- Lines one long side wall of a removable sheet-metal hood over a hot chamber, to hold the heat in; the hood has two such walls, so 120 a year.
- Air inside is at up to 125 °C and is stirred by a blower. The room is at about 20 °C.
- The wall is 428 long and 73 high inside.
- The linings of the two end walls cover 10 at each end of it.
- An air duct stands 15 from the wall and must stay clear.
- The hood is lifted off and set down by hand, onto a flat steel plate at the wall's lower edge.
- Loss through this wall should stay under 20 W.

The wall needs an insulator that bears more than 125 °C, doesn't crumble when the hood is handled, and can be glued to sheet metal. I take an aramid felt good for 200 °C, cut by laser as a plain rectangle. There is nothing to bend or tool.

Thickness settles the heat. At 10 mm and about 0.05 W/m·K, the pad's 0.029 m² lose 0.05 x 0.029 x 105 / 0.01 = 15 W. Half that thickness would lose 30 W. It also leaves 5 mm to the air duct.

The length is 408, to fit between the end linings. The height is 71, 2 mm less than the wall. Set midway, the pad stays 1 mm clear of the plate below, so the hood sits on its metal and not on felt.

The part in CadQuery (millimetres):

```python
"""Side pad."""

import cadquery as cq

CHAMBER_N = (-560, -130)
CHAMBER_H = 74
CHAMBER_T = 1
PAD = 10

CHAMBER_L = CHAMBER_N[1] - CHAMBER_N[0]
ROOM = (CHAMBER_L - 2 * CHAMBER_T, CHAMBER_H - CHAMBER_T)

result = cq.Workplane("XY").rect(ROOM[0] - 2 * PAD, ROOM[1] - 2).extrude(PAD)
```
